Between a connector panel and the cast box behind it, something must keep out oil mist and splashes on 300 robots a year. The panel is a flat plate of 176 × 90 mm. Measured from its centre, eight M5 screws sit at 27 and 79 mm to each side, 38 mm above and below. The box has a milled face 186 mm wide, with a square-cornered opening 140 mm wide and about 64 mm high for the harness, which reaches from 33.5 mm below the panel's centre to 31 mm above it. The joint is opened whenever the harness is changed, at 5 to 40 °C.

Sealant would have to be scraped off at every harness change, so the joint gets a loose flat gasket. Nitrile rubber stands the oil. It is laser cut from sheet, which needs no die at 300 a year.

The outline follows the panel. The opening is 142 × 66 mm, so that the rubber stands only 0.5 mm into the harness's way along the bottom, and 1.1 mm in the two lower corners, where it is rounded. That leaves bands 17 mm wide at the sides and 12 mm above and below. The 5.5 mm screw holes sit in the upper and lower bands, with 4.2 mm of rubber outside them. Toward the opening only 2.2 mm is left, the narrowest place, so the piece needs care in handling.

The sheet is 2 mm thick and is squeezed to about 1.7 mm. That takes up the small waves of a sheet panel between screws that are up to 76 mm apart.

CAD program (OpenSCAD, mm):

```openscad
// Panel gasket.

$fn = 96;

CLEAR = 5.5;  // M5, ISO 273, medium
FOOT_UNDER = 8;
BOX_WIDE = 180;
BOX_TOP = 102;
BOX_WALL = 20;
GASKET_THICK = 2;
PANEL_SCREWS = [for (y = [-79, -27, 27, 79], z = [-38, 38]) [y, z]];
PANEL_SIZE = [BOX_WIDE - 4, BOX_TOP - FOOT_UNDER - 4];
EPS = 0.01;

module oblong(long, wide, radius) {
    offset(r = radius)
        square([long - 2 * radius, wide - 2 * radius], center = true);
}

difference() {
    linear_extrude(GASKET_THICK)
        oblong(PANEL_SIZE[0], PANEL_SIZE[1], 5);

    translate([0, 0, -EPS])
        linear_extrude(GASKET_THICK + 2 * EPS) {
            oblong(BOX_WIDE - 2 * BOX_WALL + 2, BOX_TOP - FOOT_UNDER - 28, 3);
            for (spot = PANEL_SCREWS)
                translate(spot) circle(d = CLEAR);
        }
}
```
